The elbow of a robot arm turns the line of the arm through a right angle, from the elbow joint's output into the forearm tube. Datum: the point where the two axes cross.

- Joint side, axis z: the port's face lies at z = −61. The joint's spigot is 93.96 mm across and enters 16.5; a 93 mm cap on the joint's housing turns in the first 4. The spigot has eight M5 threads round it, 10.5 from the face, and a seat for a 4 mm dowel between two of them, toward +x.
- Forearm side, axis x: the face lies at x = 115. The spigot is 65.96 mm across and enters 13.5, with eight M3 threads 7.2 from the face and a 3 mm dowel toward +z.
- Elastic bands, 100.9 and 71.5 mm in bore, cover the screws.

Below z = −61 the joint's housing turns. Its lip seal, 102.4 mm in bore, turns with it and runs on the outside of the port's first 2.5 mm, which must be round, smooth and free of the band. The moment about z peaks at 250 N m. Three leads with their plugs pass inside. It is in view, indoors. 200 a year.

A hollow bend between two round ports can't be turned, and milling it from solid would waste most of the block. At 200 a year a sand casting in A356 with one core suits it; only the ports are machined.

The body blends through round sections from one port to the other. Its wall is 5 mm in the bend, thinning to about 4 at the inner corner, and 9 to 10 near the ports, where metal is needed for machining.

Each port gets a bored socket, 94 × 16.5 and 66 × 13.5, with 0.04 mm of play on the spigots. Countersunk radial screws and a reamed dowel hole go through its wall, so everything is reached from outside. The outside is machined down 1.5 mm, to 103 and 73, as a seat that stretches each band by about 2%.

The weakest section is the small port's 3.5 mm wall at its screws. At 250 N m it sees about 24 MPa. The bores behind the sockets, 86 and 58 mm, pass the plugs.

The model, in build123d:

```python
"""Elbow."""

from functools import cache
from typing import NamedTuple
from build123d import *

BOARD_T = 1.6
ELBOW_OFFSET, ELBOW_REACH = 61, 115
ELBOW_SECTIONS = [  # inner point, outer point and wall of each round section of the bend
    ((53, -43), (-53, -43), 10), ((54, -42), (-50, -18), 7), ((56, -41), (-36, 10), 5.5), ((60, -40.5), (-8, 32), 5),
    ((68, -40), (32, 40), 5), ((82, -39), (70, 39.5), 6), ((103, -38), (103, 38), 9)]
LEAD_IN = 0.5
GASKET_FITTED = 1
SCREW_SUNK = 0.4
BAND_T = 1.5
SEAL_LIP = 2.5
DOWEL_PLAY = 0.02


class Joint(NamedTuple):
    """One size of joint. The origin is where the port's axis meets the barrel's; z runs to the output, x out of the port."""
    name: str
    barrel: float  # outside diameter
    front: float
    rear: float
    cap_top: float
    cap_wall: float
    cap_edge: float
    reach: float  # to the port's face
    port: float  # outside diameter
    socket: tuple  # diameter, depth
    port_screws: tuple  # count, thread, length
    port_screw_depth: float  # from the port's face
    dowel: tuple  # that clocks the port: diameter, length
    blend: float
    seat: float  # of the gear
    flange: tuple  # what the gear's screws hold: diameter, thickness, bolt circle, thread, screw length
    output: tuple  # the face that takes the hub: z, bolt circle, count of screws, thread, screw length
    drive_end: tuple  # the gear's face that takes the rotor shaft: z, bolt circle, length of the holes in the shaft, screw length
    sleeve: tuple  # round the motor, where the cable passes: radius, z of its front end
    stator: tuple  # diameter, bore, stack length, end winding, bare rim, z of the shoulder
    rotor_bore: float
    shaft: tuple  # journal diameter, bore
    bearing: tuple  # outside diameter, width
    plate: tuple  # z of its seat, diameter, thickness, bolt circle, thread, screw length
    notch: tuple  # inner radius, width
    brake: tuple  # diameter, thickness, bolt circle, thread, screw length
    tube: tuple  # diameter in its bush, bore
    posts: tuple  # length under the board, and over it
    board: float  # diameter

    @property
    def mate(self):  # z of the next link's port face
        return self.front + SEAL_LIP

    @property
    def face(self):
        return self.output[0]

    @property
    def gear_end(self):
        return self.drive_end[0]

    @property
    def step(self):  # diameter and length of the band's seat on the port
        return self.port - 2 * BAND_T, self.reach - self.barrel / 2 - (2 if self.barrel > 100 else 1)

    @property
    def brake_z(self):
        return self.plate[0] - self.plate[2]

    @property
    def ring_z(self):  # rear face of the motor's encoder ring
        return self.brake_z - self.brake[1] - 2.7

    @property
    def tube_z(self):  # rear face of the output's encoder ring; the reader lies between the two
        return self.ring_z - 4.5

    @property
    def rim_z(self):  # of the cap
        return self.rear - GASKET_FITTED

    @property
    def board_z(self):
        return self.brake_z - self.posts[0]

    @property
    def well_z(self):  # underside of the cap's screw wells
        return self.board_z - BOARD_T - self.posts[1]


LARGE = Joint("Large", barrel=120, front=58, rear=-54, cap_top=-78, cap_wall=2.5, cap_edge=7, reach=80, port=106, socket=(94, 16.5), port_screws=(8, 5, 12), port_screw_depth=10.5, dowel=(4, 8), blend=4,
              seat=6, flange=(110, 36.5, 100, 5, 45), output=(57, 40, 8, 8, 35), drive_end=(9, 52, 5, 16), sleeve=(47, -9),
              stator=(85, 63, 23, 5.5, 2.2, -27), rotor_bore=51, shaft=(45, 42), bearing=(58, 7), plate=(-30, 110, 10, 98, 4, 16), notch=(34, 16),
              brake=(88, 11, 80, 3, 16), tube=(20, 17), posts=(22, 8), board=107)
SMALL = Joint("Small", barrel=88, front=43, rear=-40, cap_top=-64.5, cap_wall=2, cap_edge=5, reach=57, port=76, socket=(66, 13.5), port_screws=(8, 3, 8), port_screw_depth=7.2, dowel=(3, 6), blend=3,
              seat=30, flange=(84, 7, 74, 3, 12), output=(50, 40, 12, 3, 10), drive_end=(-5.5, 25.5, 12.5, 16), sleeve=(36, 18),
              stator=(60, 43, 10, 4.5, 1.8, -16), rotor_bore=33, shaft=(17, 15), bearing=(23, 4), plate=(-22, 80, 6.5, 67, 3, 12), notch=(23, 14),
              brake=(58, 11, 51, 2.5, 16), tube=(14, 12), posts=(22, 8), board=75)
PITCH = {2: 0.4, 2.5: 0.45, 3: 0.5, 4: 0.7, 5: 0.8, 6: 1, 8: 1.25, 10: 1.5, 12: 1.5}
CLEARANCE = {2: 2.4, 2.5: 2.9, 3: 3.4, 4: 4.5, 5: 5.5, 6: 6.6, 8: 9}
SUNK_HEAD = 2.24  # ISO 10642, times the thread
DOWN = (Align.CENTER, Align.CENTER, Align.MAX)
ON_X = Rot(0, 90, 0)


class Holes(NamedTuple):
    """Like holes. Each place has z pointing out of the face; depth is that of the full diameter, or of the thread."""
    at: list
    d: float
    depth: float
    kind: str = "drill"  # drill, ream or tap
    blind: bool = False
    sink: float = 0  # countersink diameter
    pocket: tuple = ()  # counterbore diameter and depth
    fine: float = 0  # pitch, if it isn't the usual one

    @property
    def pitch(self):
        return self.fine or PITCH.get(self.d, 0)

    @property
    def core(self):
        return self.d - self.pitch if self.kind == "tap" else self.d

    @property
    def drilled(self):
        return self.depth + (2 * self.pitch if self.kind == "tap" and self.blind else 0)


def clear(at, thread, depth, **more):
    return Holes(at, CLEARANCE[thread], depth, **more)


def sunk(at, thread, depth, below=0.0):
    return clear(at, thread, depth, sink=SUNK_HEAD * thread + 2 * below)


def drill(sets):
    """Cuts the holes in the part that is being built."""
    for h in sets:
        r, mouth = h.d / 2, (h.pocket or (h.sink or h.d,))[0] / 2
        lead = [(mouth, 0.2), (mouth, -h.pocket[1]), (r, -h.pocket[1])] if h.pocket else [(mouth + 0.2, 0.2), (r, r - mouth)] if h.sink else [(r, 0.2)]
        end = [(h.core / 2, -h.depth), (h.core / 2, -h.drilled)] if h.drilled > h.depth else []
        cutter = turned([(0, 0.2), *lead, (r, -h.depth), *end, (0, -h.drilled)])
        with Locations(*h.at):
            add(cutter, mode=Mode.SUBTRACT)


def radial(d, z, count):
    return [Rot(0, 0, (k + 0.5) * 360 / count) * Pos(d / 2, 0, z) * Rot(0, 90, 0) for k in range(count)]


def frame(origin, x, z):
    return Location(Plane(origin, x, z))


def section(points, plane=Plane.XZ):
    """A closed outline; on the XZ plane its points are (radius, z)."""
    with BuildSketch(plane) as s:
        Polygon(*points, align=None)
    return s.sketch


def ring_profile(outer, bore, z0, z1):
    return [(bore / 2, z0), (outer / 2, z0), (outer / 2, z1), (bore / 2, z1)]


def turned(points):
    with BuildPart() as part:
        revolve(section(points), Axis.Z)
    return part.part


def port_wall(j):
    return (j.step[0] - j.socket[0]) / 2


def port_holes(j, face):
    """The radial screws of a port, and between two of them the dowel that clocks it."""
    count, thread, _ = j.port_screws
    return [sunk([face * p for p in radial(j.step[0], -j.port_screw_depth, count)], thread, port_wall(j) + 1, SCREW_SUNK),
            Holes([face * Pos(j.step[0] / 2, 0, -j.port_screw_depth) * ON_X], j.dowel[0] + DOWEL_PLAY, port_wall(j) + 1, "ream")]


def socket_profile(j, z=0.0):
    """A port's socket, from its face at z inward."""
    r, depth = j.socket[0] / 2, j.socket[1]
    return [(r + LEAD_IN, z), (r, z - LEAD_IN), (r, z - depth)]


def port_bore(j):
    return j.socket[0] - 8


def finish_port(j, face):
    """Socket, band seat and screw holes of a cast port."""
    d, length = j.step
    add(face * turned([(0, 0), *socket_profile(j), (0, -j.socket[1])]), mode=Mode.SUBTRACT)
    add(face * turned(ring_profile(j.port + 16, d, -length, 0)), mode=Mode.SUBTRACT)
    drill(port_holes(j, face))


ELBOW_PORTS = [(LARGE, frame((0, 0, -ELBOW_OFFSET), (1, 0, 0), (0, 0, -1))), (SMALL, frame((ELBOW_REACH, 0, 0), (0, 0, 1), (1, 0, 0)))]


def half_disc(r):
    with BuildSketch() as s:
        with BuildLine():
            ThreePointArc((r, 0), (0, r), (-r, 0))
            Line((-r, 0), (r, 0))
        make_face()
    return s.sketch


@cache
def elbow_body(hollow=False, stock=0.0):
    """The elbow's outside, or the room in it; stock lengthens both ports."""
    halves = []
    for inner, outer, wall in ELBOW_SECTIONS:
        a, b = Vector(inner[0], 0, inner[1]), Vector(outer[0], 0, outer[1])
        r = (a - b).length / 2 - wall * hollow
        halves.append(Plane((a + b) / 2, a - b, (a - b).cross(Vector(0, 1, 0))) * half_disc(r))
    with BuildPart() as part:
        loft(halves)
        mirror(about=Plane.XZ)
        for j, face in ELBOW_PORTS:
            with Locations(face * Pos(0, 0, stock)):
                Cylinder((port_bore(j) if hollow else j.port) / 2, j.step[1] + stock, align=DOWN)
    return part.part


with BuildPart() as part:
    add(elbow_body())
    add(elbow_body(True, 1), mode=Mode.SUBTRACT)
    for j, face in ELBOW_PORTS:
        finish_port(j, face)

result = part.part
```
